The open ends of a drone's landing skids fill with mud and scratch the pickup's floor, so each needs closing: 4,000 ends a year. The skid is an 18 mm tube with a 1.5 mm wall. A soft foam sleeve, 40 mm across, stops 6 mm short of the tube's end and must not creep off over it; whatever closes the end has to push on by hand and stay on through rain, pesticide and knocks.

I use a rubber cup that grips the outside of the tube and is glued to it. A flush plug inside would close the end too, but it wouldn't hold back the foam sleeve.

The bore is 17.6 mm, so it stretches 0.4 mm over the 18 mm tube. It is 6 mm deep, exactly the length left free by the foam. The cup's rim is 23 mm across and stands 2.5 mm proud of the tube, which gives the sleeve a step to stop against. The stretch alone doesn't hold that step in place, though. It is 2.3%, and in a 2.5 mm wall of rubber with a modulus of about 4 MPa it presses on the tube with 0.025 MPa. Over 339 mm² and with a friction of 0.5 that holds only about 4 N, so a creeping sleeve or a knock could push an unglued cup off. The last 6 mm of the tube is therefore degreased and given a ring of cyanoacrylate made for EPDM before the cup is pushed on: even at 0.5 MPa that bond holds 170 N. The glue grabs within seconds, so the cup has to go home in one push, and a worn one has to be cut off.

The end is 4 to 5 mm thick, slightly domed, with a 3 mm radius round its edge, so the sharp sawn tube can't cut through and nothing catches on the pickup's floor. EPDM stands weather and wet. The shape has no undercut and is compression moulded over a plain core. Whether the grip survives mud and repeated knocks has to be tried, also on caps that have soaked for some weeks in water and in spray mix, because cyanoacrylate on metal weakens in the wet.

The model, in FreeCAD:

```python
"""Skid cap, glued on with cyanoacrylate for EPDM. The skid's end lies on z = 0."""

import FreeCAD as App
import Part
from FreeCAD import Vector

LEG_D = 18
SKID_CAP_L = 6


def turned(profile):
    """Revolves a profile of (radius, height) about the z axis."""
    points = [Vector(x, 0, z) for x, z in profile]
    face = Part.Face(Part.makePolygon(points + points[:1]))
    return face.revolve(Vector(0, 0, 0), Vector(0, 0, 1), 360)


r = LEG_D / 2
cap = turned([(0, 0), (r - 0.2, 0), (r - 0.2, -SKID_CAP_L), (r + 2.5, -SKID_CAP_L), (r + 2.2, 4), (0, 5)])
rim = [e for e in cap.Edges if isinstance(e.Curve, Part.Circle) and abs(e.CenterOfMass.z - 4) < 1e-4]
cap = cap.makeFillet(3, rim)

result = cap
Part.show(result)
```
